This cross member joins the two bed rails of a 3.8 kg wooden camera and carries its tripod thread. The rails' inner faces are 110 mm apart. Each has a channel 8 mm deep, between 6 and 12 mm above the rails' underside. A threaded socket with a 12 mm body goes through the member's centre, and the tripod's plate bears from below, so nothing may stand under the rails. A carriage slides 18 mm above that same underside. Tightening the tripod screw clamps with about 790 N, and a push on the raised front twists the member about its long axis with 8.2 N m, shared by both ends. It works outdoors; 200 are made a year.

Twisting at the ends decides the size. I make the board of cherry with the grain running from rail to rail, 12 mm thick and 60 mm wide.

Its upper half runs on at both ends as tongues 6 mm thick and 7.75 mm long, 0.25 mm short of the channel's floor so that the shoulders close first. Each tongue takes 4.1 N m. Taken alone, a 60 x 6 mm section sees 4100 / (0.31 x 60 x 6²) = 6 MPa in shear, about half of what cherry stands. At 30 mm wide it would see 13 MPa and fail.

The lower half fills the 110 mm between the rails, flush with their underside, so a wide tripod plate bears on the rails as well. The board is sawn to length, the tongues are routed from below, and the socket's 12 mm hole is bored in the same set-up.

The model, in CadQuery:

```python
"""Tripod board."""

import cadquery as cq

PLAY = 0.25
RAIL_X = 70
RAIL_W = 30
CHANNEL_Z, CHANNEL_H, CHANNEL_DEPTH = 6, 6, 8
TRIPOD_W = 60
SOCKET_D = 12

width = TRIPOD_W
socket = True

span = 2 * RAIL_X - RAIL_W
member = (
    cq.Workplane("XY")
    .box(span, width, CHANNEL_Z, centered=(True, True, False))
    .faces(">Z")
    .workplane()
    .box(span + 2 * (CHANNEL_DEPTH - PLAY), width, CHANNEL_H, centered=(True, True, False))
)
if socket:
    member = member.faces(">Z").workplane().hole(SOCKET_D)

result = member
```
